This short link joins the handle rod of an opera glass to its pivot drum. Positions are along the handle, from the drum's axis.

The drum, of steel and 13.5 mm in diameter, has a flat-bottomed seat 6 mm in diameter, with its floor at 6 mm. A 3 mm hole continues inwards from there; keep out of the innermost 3.2 mm, where the pivot stud turns. The rod is a steel hexagon, 5.5 mm across flats, beginning at 12.5 mm, with a 3.5 mm socket 8 mm deep in its end.

When the handle is pushed in, the grip's ferrule slides along the rod and stops against this link. The ferrule's nose is 10 mm across.

The worst load is 10 N sideways at the handle's end, 208 mm from the axis. Both joints are permanent. The link is visible, and the handle should look slender here. Quantity: 1,000 a year.

At this spot the bending is about 2 N m, so the link is C45 steel, silver brazed into drum and rod and nickel plated afterwards.

It is turned in one piece. A 2.95 mm spigot, 2.6 mm long, centres it in the drum and ends 0.2 mm short of the stud's zone. A 3.45 mm shank, 7 mm long, enters the rod. The shoulders are brazed too, so the thin spigots need not carry the bending alone.

Between them the body is 6.5 mm long. The 5.95 mm base fills the drum's seat and then narrows in a cove to 4.96 mm. This waist is the weakest visible section: 10 N x 200 mm over 12.0 mm³ is 167 MPa, about half the yield of normalised C45.

Next to the rod, a 7.2 mm collar gives the ferrule its stop. It carries an 8.5 mm bead with milled nicks, as an ornament.

The model, in OpenSCAD:

```openscad
// Neck. z runs towards the rod from the floor of the drum's seat, 6 mm from the drum's axis.

$fn = 96;

FIT = 0.05; // play of running and soldered seats, off the shaft
EDGE = 0.3; // chamfer at the start of a thread or seat
// milled edges
NICK_PITCH = 0.8;
NICK_DEPTH = 0.1;
NICK_R = 0.2;
NICK_L = 1.3;
NICK_SLANT = 20;
NECK_L = 6.5;
NECK_D = 6;
COVE_FROM = 1.2;
COVE_TO = 3.6;
COVE_R = 1.7;
NECK_COLLAR_D = 7.2;
NECK_COLLAR_Z = 4;
NECK_BEAD_D = 8.5;
NECK_BEAD_Z = 4.7;
BEAD_W = 1;
NECK_SPIGOT_D = 3;
NECK_SPIGOT_L = 2.6;
NECK_SHANK_D = 3.5;
NECK_SHANK_L = 7;

// Half profiles, to be revolved: x is the radius, y the height.
module boss(d, z0, z1) {
    translate([0, z0]) square([d / 2, z1 - z0]);
}

module rounded_boss(d, z0, z1) {
    intersection() {
        offset(r = EDGE) offset(delta = -EDGE)
            translate([-d / 2, z0]) square([d, z1 - z0]);
        boss(2 * d, z0, z1);
    }
}

// The slanted nicks that the knurl leaves round a narrow rim.
module milled_edge(d, z) {
    count = 4 * floor(PI * d / NICK_PITCH / 4);
    for (i = [0 : count - 1])
        rotate([0, 0, (i + 0.5) * 360 / count])
            translate([d / 2 + NICK_R - NICK_DEPTH, 0, z])
                rotate([NICK_SLANT, 0, 0])
                    cylinder(h = NICK_L, r = NICK_R, center = true);
}

base = NECK_D - FIT;
cove_depth = COVE_R - sqrt(pow(COVE_R, 2) - pow((COVE_TO - COVE_FROM) / 2, 2));

module profile() {
    // base with its cove, run on into the collar
    difference() {
        boss(base, 0, NECK_BEAD_Z);
        translate([base / 2 - cove_depth + COVE_R, (COVE_FROM + COVE_TO) / 2])
            circle(r = COVE_R);
    }

    // collar and bead
    rounded_boss(NECK_COLLAR_D, NECK_COLLAR_Z, NECK_L);
    rounded_boss(NECK_BEAD_D, NECK_BEAD_Z, NECK_BEAD_Z + BEAD_W);

    // spigot, rooted in the base
    boss(NECK_SPIGOT_D - FIT, -NECK_SPIGOT_L, COVE_FROM);

    // shank, rooted in the collar
    hull() {
        boss(NECK_SHANK_D - FIT, NECK_BEAD_Z, NECK_L + NECK_SHANK_L - EDGE);
        boss(NECK_SHANK_D - FIT - 2 * EDGE, NECK_BEAD_Z, NECK_L + NECK_SHANK_L);
    }
}

difference() {
    rotate_extrude() profile();
    milled_edge(NECK_BEAD_D, NECK_BEAD_Z + BEAD_W / 2);
}
```
